- A raised edge along the short side of a welding table, to square work against. When not wanted, it drops below the work face.
- Datum: the table rim's outer face, at the height of two M6 clamp screws, 150 mm either side of the middle.
- The work face is 13 mm above the datum. The rim is 510 mm long and 24 mm deep.
- Each screw has a washer 12 mm across and clamps by hand; the screws stay in place while the edge is moved.
- Raised, it should stand at least 20 mm above the work face.
- Load: a 100 N hand push outward, anywhere along it.
- Sparks, spatter and knocks.
- One to a table, 20,000 a year.

The hardest push is at an end, 105 mm beyond a screw: 10.5 Nm. A flat strip, 50 mm high and 1.9 mm thick, would see 350 MPa and stay bent. Folding a flange outward along the bottom, 19 mm overall, leaves about 150 mm³ even across a slot, so 70 MPa. DC01 sheet takes that; the upright's local bending at a screw is to be tested.

The upright reaches 38 mm above the screws when raised, so it stands 25 mm over the work face. Two upright slots, 8 mm wide and 34 mm long, give 28 mm of travel on the M6 screws, and their ends are the stops. Lowered, the edge lies 3 mm under the face. The flange is 12 mm below the screws in the raised position, which leaves about 4 mm under the washers.

It is 510 mm long, the full side. Blanked with its slots and folded once, it has 3 mm round corners where hands pass.

The model, in OpenSCAD:

```openscad
// Short fence.

$fn = 96;

GAUGE_14 = 1.9;
CORNER_R = 3;
TOP_W = 510;
FENCE_T = GAUGE_14;
FENCE_UP = 38;
FENCE_DOWN = 12;
FENCE_FLANGE = 19;
FENCE_SLOT_W = 8;
FENCE_TRAVEL = 28;
SHORT_FENCE_SCREWS = 300;

length = TOP_W;
pitch = SHORT_FENCE_SCREWS;
t = FENCE_T;
eps = 0.01;

function centred(pitch) = [-pitch / 2, pitch / 2];

function arc(c, r, from, to, n = 24) =
    [for (i = [0 : n]) let (a = from + (to - from) * i / n) c + r * [cos(a), sin(a)]];

// Section of the sheet; the inside radius of the bend is one thickness.
module folded() {
    bend = [-2 * t, 2 * t - FENCE_DOWN];
    polygon(concat(
        [[0, FENCE_UP]],
        arc(bend, 2 * t, 0, -90),
        [[-FENCE_FLANGE, -FENCE_DOWN], [-FENCE_FLANGE, t - FENCE_DOWN]],
        arc(bend, t, -90, 0),
        [[-t, FENCE_UP]]
    ));
}

// Cutter that rounds a sheet corner at the origin, with the sheet towards -x and -y.
module corner_cut() {
    linear_extrude(t + 2 * eps)
        translate([-CORNER_R, -CORNER_R])
            difference() {
                square(CORNER_R + eps);
                circle(CORNER_R);
            }
}

module slot(overall, width) {
    hull()
        for (y = centred(overall - width))
            translate([0, y]) circle(d = width);
}

difference() {
    rotate([90, 0, 90])
        linear_extrude(length, center = true) folded();

    for (side = [0, 1])
        mirror([side, 0, 0]) {
            // top corners of the upright
            translate([length / 2, eps, FENCE_UP])
                rotate([90, 0, 0]) corner_cut();
            // free corners of the flange
            translate([length / 2, -FENCE_FLANGE, -FENCE_DOWN - eps])
                mirror([0, 1, 0]) corner_cut();
        }

    for (x = centred(pitch))
        translate([x, eps, FENCE_TRAVEL / 2])
            rotate([90, 0, 0])
                linear_extrude(t + 2 * eps)
                    slot(FENCE_TRAVEL + 6, FENCE_SLOT_W);  // its ends stop at the M6 stud
}
```
